Two legs carry a toy quadcopter that weighs 139 g with its camera, and in a 1 m fall one of them may have to take the whole 1.4 J. With z up from the floor and the origin at the aircraft's centre, this leg's seats are level faces at z = 61, x = 26.5; each has a 4.2 mm socket, 4.7 deep, at y = ±36 and a boss for a 1.7 x 5 mm screw at y = ±30, in a recess 5.6 wide. The belly hangs down to z = 58 and a camera may sit under it, so the space between the legs stays free; 200,000 are needed a year.

A fall asks for give, not stiffness, so the leg is an open loop of polypropylene: down from one seat, along the floor and up to the other. The bar is a smooth oval of about 5 x 4.4 mm without corners along its length. A fall bends it hard where it meets the underside of its pads, and in a sharp inside corner there a crack could start. So the bar widens into each pad at 20 degrees, and toward the screw a radius of 1 mm leads on to the flat underside; it ends 0.8 mm short of the screw's 3.2 mm head. At the sides the pad stands out only 0.4 mm, too little for that radius, so there the taper runs out at the pad's edge. The leg splays from x = 26.5 at the seats to 53 at the floor, which widens the stance to 106 mm over two legs and lets the bar bend on landing. The skid is arched by about 5 mm in the middle, so it stands on two low places and doesn't rock.

At each end a 4 mm peg, 4.5 mm long, helps against side loads, and one screw through a 1.6 mm pad keeps the peg in. The leg is injection moulded, with a parting that follows the splay; two pins form the screw holes. Whether it survives 1.4 J is to be tested.

CAD program (CadQuery, mm):

```python
"""Leg."""

import math
import cadquery as cq

CLEAR_R = 0.95
LEG_D, LEG_T, LEG_X, LEG_Y, LEG_SEAT = 5, 4.4, 26.5, 36, 61
LEG_LINE = [(LEG_Y, LEG_SEAT - 1), (36.8, 51.4), (39.7, 42.2), (45.2, 33), (52.2, 20.3), (53.5, 11.35), (48.6, 4.35), (35, 3), (17, 5.45), (0, 7.65)]
LEG_SPLAY = [(-12, 53), (0, 53), (11, 52.6), (20, 51), (33, 45.4), (42, 37.3), (51, 29.6), (58, LEG_X), (80, LEG_X)]
LEG_SCREW_Y, LEG_PAD_W, LEG_PAD_T, LEG_PEG_D, LEG_PEG_L = 30, 5.2, 1.6, 4, 4.5
NECK_R, NECK_TAPER, NECK_L = 1, 20, 3.5  # where the bar widens into a pad: radius, degrees and length


def slope(degrees):
    return math.tan(math.radians(degrees))


def smooth(rows, x):
    """The value at x on a curve through rows (x, value) that never overshoots them."""
    x = min(max(x, rows[0][0]), rows[-1][0])
    rates = [(b[1] - a[1]) / (b[0] - a[0]) for a, b in zip(rows, rows[1:])]
    slopes = [rates[0], *(2 * p * q / (p + q) if p * q > 0 else 0 for p, q in zip(rates, rates[1:])), rates[-1]]
    k = min(sum(row[0] <= x for row in rows), len(rows) - 1) - 1
    (x0, a), (x1, b) = rows[k], rows[k + 1]
    t = (x - x0) / (x1 - x0)
    return a + (b - a) * t * t * (3 - 2 * t) + (x1 - x0) * t * (1 - t) * ((1 - t) * slopes[k] - t * slopes[k + 1])


def pin(radius, start, length, x, y, draft=0.5):
    """A round pin along z that has its radius at its end, and widens toward its start."""
    return cq.Solid.makeCone(radius + length * slope(draft), radius, length, cq.Vector(x, y, start))


def oval(point, count=8):
    """A closed smooth section through point(cos, sin) all round, beginning at its top."""
    turns = [math.tau * k / count for k in range(count)]
    points = [cq.Vector(*point(math.sin(t), math.cos(t))) for t in turns]
    return cq.Wire.assembleEdges([cq.Edge.makeSpline(points, periodic=True, parameters=list(range(count + 1)))])


def splay(z):
    return smooth(LEG_SPLAY, z)


half = [cq.Vector(0, y, z) for y, z in LEG_LINE]
line = cq.Edge.makeSpline(
    [*half, *(cq.Vector(0, -p.y, p.z) for p in half[-2::-1])],
    tangents=[cq.Vector(0, 0, -1), cq.Vector(0, 0, 1)],
)
sections, count = [], 48
for k in (0, 0.5, *range(1, count + 1)):  # the half step keeps the bar straight under its pad
    at, way = line.positionAt(k / count), line.tangentAt(k / count)
    depth = math.hypot(1, splay(at.z + 0.5) - splay(at.z - 0.5))

    def point(c, s):
        y, z = at.y - way.z * c * LEG_D / 2, at.z + way.y * c * LEG_D / 2
        return splay(z) + s * depth * LEG_T / 2, y, z

    sections.append(oval(point))

under, corner, reach = LEG_SEAT - LEG_PAD_T, LEG_PAD_W / 2 + 0.3, LEG_Y - LEG_SCREW_Y + LEG_PAD_W

# a taper that starts inside the bar, and a radius from it to the pad's underside
neck = (
    cq.Workplane("XZ", origin=(LEG_X, LEG_Y, 0))
    .polyline([
        (0, under - NECK_L),
        (corner - NECK_L * slope(NECK_TAPER), under - NECK_L),
        (corner, under),
        (reach, under),
        (reach, LEG_SEAT + 1),
        (0, LEG_SEAT + 1),
    ])
    .close()
    .revolve(360, (0, 0), (0, 1))
    .edges(cq.selectors.RadiusNthSelector(1))
    .fillet(NECK_R)
)

# the pad with its neck, which stays within the pad's outline
pad = (
    cq.Workplane(origin=(LEG_X, (LEG_Y + LEG_SCREW_Y) / 2, under - NECK_L - 1))
    .slot2D(reach, LEG_PAD_W, 90)
    .extrude(LEG_PAD_T + NECK_L + 1)
    .intersect(neck)
)

leg = (
    cq.Workplane(obj=cq.Solid.makeLoft(sections[:-8]))
    .intersect(cq.Workplane().box(200, 100, 200, centered=(True, False, True)))
    .union(pad)
    .mirror("XZ", union=True)
)
for y in (LEG_Y, -LEG_Y):
    leg = leg.union(cq.Workplane(obj=pin(LEG_PEG_D / 2, LEG_SEAT, LEG_PEG_L, LEG_X, y)))
leg = leg.faces(">Z").edges().chamfer(0.3)

screws = (
    cq.Workplane(origin=(LEG_X, 0, LEG_SEAT))
    .pushPoints([(0, LEG_SCREW_Y), (0, -LEG_SCREW_Y)])
    .circle(CLEAR_R)
    .extrude(-LEG_PAD_T)
)

result = leg.cut(screws)
```
